This pin is the hinge between the frame and the lever of a hand rivet gun.
- The frame has two steel cheeks, each 2.28 mm thick, with their outer faces 24.5 mm apart and 7.5 mm holes in line.
- The lever is a channel between them, 19.2 mm wide outside, with 2.28 mm walls and 7.5 mm holes. It swings 46° at every squeeze.
- With 500 N on the handles, the lever presses on the pin with 7.5 kN, shared by its two walls.
- Nothing may stand out more than 3 mm from either cheek.
- The pin must stay in place in a dusty toolbox, yet come out for repair with hand tools.
- 100,000 are needed a year.

Shear is no problem: 7500 N over two sections of 42 mm² is 88 MPa. Bending decides. The middles of a lever wall and its cheek are 2.65 mm apart, so each side bends the pin with 3750 × 2.65 = 9,900 N·mm, or 255 MPa in a 7.35 mm shank. Hardened 23MnB4 carries that easily and resists wear. The shank leaves 0.15 mm of play in the holes.

One end has a low domed head, 12.5 mm across and 2.1 mm high. The other has a 6 mm groove for a standard DIN 6799 clip, which a screwdriver removes. The groove lies outside the cheek, where the pin no longer bends. From head to groove is 25.1 mm, 0.6 mm more than the frame's width, so the clip never pinches the cheeks. The tail stands out 2.55 mm.

Cold heading forms the head, the groove is rolled, and the pin is then hardened and blackened.

The model, in CadQuery:

```python
"""Pivot pin."""

import math

import cadquery as cq

BODY_HALF = 12.25
PIVOT_D = 7.5
PIN_PLAY = 0.15  # off the pins
HEAD_D, HEAD_H, HEAD_RIM = 12.5, 2.1, 0.9
CLIP_GROOVE = 6
CLIP_T = 0.7
PIN_TAIL = 1.2
GROOVE_Z, GROOVE_W = 2 * BODY_HALF + 0.6, CLIP_T + 0.05  # from under the pivot pin's head


def pivot_profile():
    r, end = (PIVOT_D - PIN_PLAY) / 2, -GROOVE_Z - GROOVE_W - PIN_TAIL
    crown = HEAD_H - HEAD_RIM
    dome_r = ((HEAD_D / 2) ** 2 + crown**2) / (2 * crown)
    dome_mid = (HEAD_D / 4, HEAD_H - dome_r + math.sqrt(dome_r**2 - (HEAD_D / 4) ** 2))
    return (
        cq.Workplane("XZ")
        .moveTo(0, end)
        .lineTo(r - 0.4, end)
        .lineTo(r, end + 0.4)
        .lineTo(r, 0)
        .lineTo(HEAD_D / 2, 0)
        .lineTo(HEAD_D / 2, HEAD_RIM)
        .threePointArc(dome_mid, (0, HEAD_H))
        .close()
    )


pin = pivot_profile().revolve(360, (0, 0), (0, 1))
groove = (
    cq.Workplane("XY")
    .workplane(offset=-GROOVE_Z)
    .circle(PIVOT_D)
    .circle(CLIP_GROOVE / 2)
    .extrude(-GROOVE_W)
)

result = pin.cut(groove)
```
